Under a drone's belly, two payload rails hang from two cross beams, with the thin body shell in between. At each of the four crossings a part must hold rail and beam apart, so that the bolt's clamping force never reaches the shell. Taking the beam's underside as zero, the rail's upper face is 44 mm below. One M8 bolt runs through the middle, tightened to about 15 kN. The beam's face is only 20 mm wide and the rail's is 30. A 50 kg payload at 3.8 g pulls the most loaded bolts with 546 N each. The part passes through the shell and sees rain and dust. At four per aircraft, that makes 160 a year.

A plain bush does this job, turned from 6061 bar and anodised against the weather. It is 44 mm long, to set the rail's height. The 9 mm bore clears the M8 bolt.

The outside is 18 mm, which keeps it wholly on the 20 mm beam with 1 mm to spare on each side. Both ends have a 0.5 mm chamfer, so the ring that bears is 17 mm outside and 9 inside, 163 mm². Under 15 kN that is 92 MPa, about a third of the alloy's yield. The payload's 546 N is small beside the clamping force, so the joint stays closed.

Steel would add mass for no gain. A thin tube would bear on a narrower ring and dig into the rail.

CAD program (build123d, mm):

```python
"""Rail spacer. It stands on the rail's upper face, z = 0, and reaches up to the beam's underside, z = 44; BEAM_Z and RAIL_Z are heights above the ground."""

from build123d import *

CLEAR = {3: 3.4, 4: 4.5, 5: 5.5, 6: 6.6, 8: 9}  # clearance holes
PITCH = {3: 0.5, 4: 0.7, 5: 0.8, 6: 1, 8: 1.25}
BEAM_Z = 286
RAIL_Z = 242
SPACER_D = 18


def rod(start, end, d):
    way = Vector(end) - Vector(start)
    return Solid.make_cylinder(d / 2, way.length, Plane(start, z_dir=way))


def drills(holes):
    """What the holes take away."""
    cuts = []
    for h in holes:
        start, tapped = h["at"] - h["along"] * 0.5, h["thread"]
        cuts.append(rod(start, h["at"] + h["along"] * (tapped or h["depth"]), h["d"]))
        if 0 < tapped < h["depth"]:
            cuts.append(rod(h["at"] + h["along"] * tapped, h["at"] + h["along"] * h["depth"], h["d"] - PITCH[h["d"]]))
    return cuts


def bush(d, bore, length, lead=0.5):
    """Corners of a bush with both ends chamfered."""
    return [(bore / 2, 0), (d / 2 - lead, 0), (d / 2, lead), (d / 2, length - lead), (d / 2 - lead, length), (bore / 2, length)]


RAIL_SPACER = bush(SPACER_D, CLEAR[8], BEAM_Z - RAIL_Z)
profile = RAIL_SPACER
holes = ()

with BuildPart() as piece:
    with BuildSketch(Plane.XZ):
        Polygon(*profile, align=None)
    revolve(axis=Axis.Z)
    if holes:
        add(drills(holes), mode=Mode.SUBTRACT)

result = piece.part
```
